This is the backbone of a clamp head that squeezes steel bars. Measure x forward from the tilt axis and y from the centreline.

Below it at the rear hangs a steel jaw, 15.88 mm thick, outer face at x = −70, welded on. Below it at the front sits a guided air cylinder, 202 mm wide, from x = 159 to 281. The cylinder has M14 threads at x = 182 and 258, y = ±87, and two 10 mm dowels at x = 220, y = ±87 that stand 9 mm proud.

On top stand two cheeks at y = ±47, with M10 threads at x = −34, 0 and 34, and seats for 10 mm dowels at x = ±17. A block between them has M10 threads at x = 0, y = ±20.

The jaws spread with 3.0 kN, 187 mm below the underside. Twenty a year.

Everything bolts or welds to two flat faces, so one laser-cut plate of S355 does the job. It measures 351 × 202 mm, from the jaw's outer face to the cylinder's end and as wide as the cylinder.

The spreading force acts 195 mm below the plate's middle: 588 N m. At x = 0 four 11 mm holes leave 158 mm of width, and with 15.88 mm thickness the stress is 89 MPa.

The cylinder's dowels enter a round hole and a 12 mm slot that points at it. The hole locates, the slot only stops rotation, and an error in spacing does no harm. The four cheek dowels are pressed into holes in the top. All dowel seats are blind, 10 mm deep, so the dowels cannot work through.

Screw and dowel holes are finished after the jaw is welded on, set from the cylinder's round dowel hole and the jaw's face. Cut edges get a 0.3 mm chamfer.

CAD program (CadQuery, mm):

```python
"""Top plate."""

import cadquery as cq

T_5_8 = 15.88
LEAD = 0.5
BREAK = 0.3  # chamfer on the cut edges of pieces too long for the tumbler
CORNER = 2  # radius at the corners of cut plates
M4 = (4, 0.7)
M6 = (6, 1)
M8 = (8, 1.25)
M10 = (10, 1.5)
M12 = (12, 1.75)
M14 = (14, 2)
CLEAR = {M4: 4.5, M6: 6.6, M8: 8.5, M10: 11, M12: 13.5, M14: 15.5}
DOWEL_D = 10
DOWEL_IN = 9
DOWEL_SHORT = DOWEL_IN + 1
DOWEL_SLOT = 12  # the second dowel of each pair enters a slot this long, which takes up the error in their distance
PLATE_X0, PLATE_X1, PLATE_W = -70, 281, 202
BLOCK_L = 122
BLOCK_X = PLATE_X1 - BLOCK_L
MOUNT_Y, MOUNT_PITCH = 87, 76
MOUNT_X = BLOCK_X + BLOCK_L / 2
MOUNT_SCREWS = [(MOUNT_X + k * MOUNT_PITCH / 2, y) for k in (-1, 1) for y in (-MOUNT_Y, MOUNT_Y)]
MOUNT_DOWELS = [(MOUNT_X, y) for y in (-MOUNT_Y, MOUNT_Y)]
CHEEK_T = 22
YOKE_W = 116
CHEEK_Y = (YOKE_W - CHEEK_T) / 2
CHEEK_SCREW_X, CHEEK_DOWEL_X, TIE_SCREW_Y = (-34, 0, 34), (-17, 17), (-20, 20)

YOKE_SCREWS = [(x, y) for y in (-CHEEK_Y, CHEEK_Y) for x in CHEEK_SCREW_X] + [(0, y) for y in TIE_SCREW_Y]
YOKE_DOWELS = [(x, y) for y in (-CHEEK_Y, CHEEK_Y) for x in CHEEK_DOWEL_X]


def dowel_slot(at, depth):
    """A slot along y, open at the underside, with a chamfered mouth."""
    face = cq.Workplane("XY", origin=(*at, 0))
    mouth = face.slot2D(DOWEL_SLOT + 2 * LEAD, DOWEL_D + 2 * LEAD, 90).extrude(LEAD, taper=45)
    return cq.Workplane("XY", origin=(*at, 0)).slot2D(DOWEL_SLOT, DOWEL_D, 90).extrude(depth).union(mouth)


plate = (
    cq.Workplane("XY", origin=((PLATE_X0 + PLATE_X1) / 2, 0, 0))
    .box(PLATE_X1 - PLATE_X0, PLATE_W, T_5_8, centered=(True, True, False))
    .edges("|Z")
    .fillet(CORNER)
    .faces("|Z")
    .edges()
    .chamfer(BREAK)
)

plate = (
    plate.faces(">Z")
    .workplane(origin=(0, 0, T_5_8))
    .pushPoints(MOUNT_SCREWS)
    .hole(CLEAR[M14])
    .faces(">Z")
    .workplane(origin=(0, 0, T_5_8))
    .pushPoints(YOKE_SCREWS)
    .hole(CLEAR[M10])
)

# A hole locates the piece on its first dowel; a slot that points at the hole clocks it on the second.
first, second = MOUNT_DOWELS
plate = (
    plate.faces("<Z")
    .workplane(origin=(*first, 0))
    .cskHole(DOWEL_D, DOWEL_D + 2 * LEAD, 90, depth=DOWEL_SHORT)
    .cut(dowel_slot(second, DOWEL_SHORT))
)

plate = (
    plate.faces(">Z")
    .workplane(origin=(0, 0, T_5_8))
    .pushPoints(YOKE_DOWELS)
    .cskHole(DOWEL_D, DOWEL_D + 2 * LEAD, 90, depth=DOWEL_SHORT)
)

result = plate
```
